- Closes the wearer's side of the right waist cover on a lifting exoskeleton, so that clothes and skin stay off the hip's arm and hoses.
- Datum: the hip's pitch axis in the leg's middle plane; x forward, z up, w toward the wearer.
- The cover's rim lies at w = 42.8. It runs about 10 outside the polygon (−140, 43), (−118, 44), (52, 38), (49, −4), (28, −17), (−140, −35) in x and z. Below z = −12 the cover is open underneath and has no rim; there the polygon bounds the tray alone. Behind x = −140 a moving hip block needs the room.
- The aluminium arm's face is at w = 14, with 4.5 holes at (−58, 0) and (−122, 0). M4 screws come from the wearer's side and end in the cover.
- At the hip axis a round cap, 64 across, turns with the thigh and stands out to w = 48.7. The thigh hangs below it and swings from 15° back to 95° forward. Its own liner also lies between w = 43 and 50, with its top edge 63 from the hip axis.
- Light contact only; sweat. Five a year.

What is needed is a shallow lid with a soft edge toward the wearer. It is a tray 6.8 deep with a 2.5 wall. It follows the cover's rim and leaves a 0.4 seam; below z = −12, where the cover has no rim, it stands free. Its outer edge is rounded by 10. The outer face lies at w = 50, just beyond the turning cap.

Round the hip axis the tray is cut away to a radius of 37, which clears the cap by 5. The opening runs on downward for the thigh. The rear ends straight at x = −140.

Tray and thigh must not crush a finger, which needs a gap of 25. A tray along the whole polygon would miss that: the thigh's liner would come within 4 of its front edge at 95° forward, and within 5 of its lower edge at 15° back. So the tray ends at x = 30 in front and, from x = −95 forward, at z = −14 below. This leaves 37 in front and 27 below. It also leaves the arm's front end and its lowest 14 open to the wearer's side, but more than 30 behind the tray's outer face.

The cover's front edge must go back to x = 30 as well, or its rim would still close to 4 on the thigh's liner. This is asked of the cover's designer.

All these cuts end at w = 50, against the wearer, where a square edge would be hard. Their edges and the mouths of the screws' bores are rounded by 1. The front cut would leave a point of 36° at the hip opening, so the corners of the cuts are rounded by 3.

Two posts of 13 diameter reach back to the arm's face at w = 14. They carry the clamping force, so the thin tray is not bent by its screws. The heads sink into 8.5 bores and bear on the last 5 mm of each post, far from the wearer.

Posts and tray in one piece, five times a year, suit powder printing in PA12. It is then sanded and painted.

The model, in CadQuery:

```python
"""Waist liner right. It is built as the left one, with w along -y; the mirror at the end brings w to +y."""

from math import acos, atan2, cos, dist, sin, sqrt
import cadquery as cq

TONGUE = 14
WAIST_FIXINGS = [(-58, 0), (-122, 0)]
WALL = 2.5
SEAM = 0.2
LINER_Y = -43
WAIST_Y = -40
WAIST = [(52, 38), (-118, 44), (-268, 38), (-342, 10), (-320, -54), (28, -17), (49, -4)]
WAIST_SPLIT = -140
LINER_FRONT, LINER_STEP, LINER_LOW = 30, -95, -14  # the tray ends here, so that the thigh leaves a finger its 25
OPENING = [(0, 0, 37), (4, -60, 42)]  # circles (x, z, radius) with a belt round them


def pod(radius):
    """The flank of the waist, with all edges rounded."""
    core = cq.Workplane("XZ", origin=(0, WAIST_Y, 0)).polyline(WAIST).close().extrude(-40)
    return core.faces(">Y").shell(radius)


def make_waist_liner_left():
    face = WAIST_Y - 10  # against the wearer
    rim = LINER_Y - SEAM
    rear = WAIST_SPLIT + SEAM

    # the tray's outline, with the opening's arc and its tangent
    a, b = OPENING
    r = a[2]
    normal = atan2(b[1] - a[1], b[0] - a[0]) - acos((a[2] - b[2]) / dist(a[:2], b[:2]))
    low_x = (r - LINER_LOW * sin(normal)) / cos(normal)
    front_z = sqrt(r**2 - LINER_FRONT**2)
    blank = (
        cq.Workplane("XZ", origin=(0, rim, 0))
        .moveTo(rear, -60)
        .lineTo(LINER_STEP, -60)
        .lineTo(LINER_STEP, LINER_LOW)
        .lineTo(low_x, LINER_LOW)
        .lineTo(r * cos(normal), r * sin(normal))
        .threePointArc((0, r), (LINER_FRONT, front_z))
        .lineTo(LINER_FRONT, 60)
        .lineTo(rear, 60)
        .close()
        .extrude(rim - face + 1)
    )
    middle = (rim + face - 1) / 2
    corners = [
        blank.edges("|Y").edges(cq.selectors.NearestToPointSelector((x, middle, z))).val()
        for x, z in ((LINER_FRONT, front_z), (low_x, LINER_LOW), (LINER_STEP, LINER_LOW))
    ]
    blank = blank.newObject(corners).fillet(3)

    tray = blank.intersect(pod(10)).cut(pod(10 - WALL))

    bosses = (
        cq.Workplane("XZ", origin=(0, -TONGUE, 0))
        .pushPoints(WAIST_FIXINGS)
        .circle(13 / 2)
        .extrude(-TONGUE - (LINER_Y - 6))
    )
    tray = (
        tray.union(bosses)
        .copyWorkplane(cq.Workplane("XZ", origin=(0, face, 0)))
        .pushPoints(WAIST_FIXINGS)
        .cboreHole(4.5, 8.5, -TONGUE - 5 - face)
    )

    # from the opening's arc it runs on along the front and lower cuts
    return tray.edges("(%CIRCLE or <X) and <Y").fillet(1)


result = make_waist_liner_left().mirror("XZ")
```
